An operator's console swings on a vertical pivot beside a machine, and this piece holds the pivot off the machine's wall bracket. From the pivot's axis, at the middle of its height, the bracket plate's face is 95 mm away; the plate is 50 wide and 160 high, with M10 screw heads, 16 mm across, 65 mm above and below the middle. The pivot's housing is a steel barrel, 60 mm across and 100 mm high. With the 27 kg console and somebody leaning on its shelf with 300 N, the worst bending at the plate is 190 N·m and the worst twist 130 N·m, not in the same position. A screw key must reach both heads. 120 a year.

Twist is the harder load, and it asks for thickness. I use 70 x 12 mm S235 flat bar, set on edge. Twist gives 130,000 / (0.298 x 70 x 12²) = 43 MPa of shear, where 0.298 is the handbook factor for a bar of these proportions, and bending gives 190,000 / (12 x 70² / 6) = 19 MPa. Both are low, which suits a welded joint that gets leaned on every day.

The piece is 65 mm long and reaches from the plate to the barrel's nearest line. At 12 mm wide, the barrel's curve falls away by only 0.6 mm at the edges, so the end stays square and the weld fills the gap.

Its 70 mm height leaves 22 mm to each screw head for the key, and 15 mm of barrel free above and below. A saw cut at each end is all the work before welding and powder coating.

The part in build123d (millimetres):

```python
"""Bracket web. x and y run from the pivot's axis, with the plate toward -x; z runs from the floor, and the middle of the pivot's height is at z = 389."""

from functools import cache
from build123d import *

TABLE_X = 1170
PIVOT = (1275, 35)
KNUCKLE_D = 60
KNUCKLE_Z = (339, 439)


def about(middle, width):
    return middle - width / 2, middle + width / 2


def both(half):
    return -half, half


def slab(x, y, z, mode=Mode.ADD):
    with Locations((sum(x) / 2, sum(y) / 2, sum(z) / 2)):
        Box(abs(x[1] - x[0]), abs(y[1] - y[0]), abs(z[1] - z[0]), mode=mode)


@cache
def make_bracket_web():
    with BuildPart() as web:
        slab((TABLE_X + 10 - PIVOT[0], -KNUCKLE_D / 2), both(6), about(sum(KNUCKLE_Z) / 2, 70))
    return web.part


result = make_bracket_web()
```
